Where a robot's forearm meets its wrist, one piece has to centre the two castings on each other and hold a ball bearing's outer ring in place.

Take the joint face between the castings as 0, positive toward the wrist. Both castings have a recess 80 across and 4 deep at this face. On the floor of the forearm's recess lies a shim 0.5 thick, chosen at assembly. From +4 the wrist has a bore of 62.03, in which the bearing's outer ring lies from 68 to 84, where it meets a shoulder. That ring is 51 inside; the inner ring, 41 across, turns and must stay free. A shaft 35 across runs through the middle.

The gears push the bearing toward the forearm with about 350 N. The castings must close fully on their seal. Greased inside, sealed from outside; 1,000 a year.

One turned piece does both jobs: a flange for centring and a sleeve for the bearing.

The flange is 79.96 across, with 0.04 of play in the recesses, and reaches from −3.5 to +3.5. It stands on the shim and stays 0.5 clear of the wrist's recess floor, so the flange itself can't hold the castings apart.

The sleeve runs on to 68 and meets the outer ring. Outside it is 61.8, which slides through the 62.03 bore. Inside it is 54, so it touches only the outer ring and leaves almost 10 round the shaft. Its end face of about 530 mm² between the chamfers takes the 350 N with 0.7 N/mm².

The length of 71.5 leaves the shim to take up the castings' tolerances. Shim, spacer and bearing, 0.5 + 71.5 + 16 = 88, just fill the space from the forearm's recess floor to the wrist's shoulder, so too thick a shim would hold the castings off their seal. It is chosen to leave the bearing up to 0.05 of end play. The piece is turned from C45 hollow bar, which saves boring out a solid, and is blackened. Its edges have 0.5 chamfers for assembly.

CAD program (CadQuery, mm):

```python
"""Bearing spacer. z counts along the forearm toward the wrist; the joint face between the castings lies at z = 880."""

import cadquery as cq

FOREARM = 1016
PLAY = 0.04  # comes off a pilot or a shaft
SHIM = 0.5  # DIN 988, chosen at assembly for the bearing's end play

FORE_END = 880
TUBE_SHAFT = (62, 112, FOREARM - 68, FOREARM - 29)  # its ends and shoulders
SPACER_PILOT = 80

SPACER_FOOT = FORE_END - 4 + SHIM  # its shim leaves the bearing up to 0.05 of end play, so that the wrist's flange closes on its O-ring

foot = cq.Workplane("XY", origin=(0, 0, SPACER_FOOT))
sleeve = foot.circle(30.9).extrude(TUBE_SHAFT[2] - SPACER_FOOT)

result = (
    foot.circle(SPACER_PILOT / 2 - PLAY / 2)
    .extrude(FORE_END + 3.5 - SPACER_FOOT)
    .edges("%CIRCLE")
    .chamfer(0.5)
    .union(sleeve)
    .faces(">Z")
    .workplane()
    .hole(2 * 27)
    .faces(">Z")
    .edges()
    .chamfer(0.5)
    .faces("<Z")
    .edges(cq.selectors.RadiusNthSelector(0))
    .chamfer(0.5)
)
```
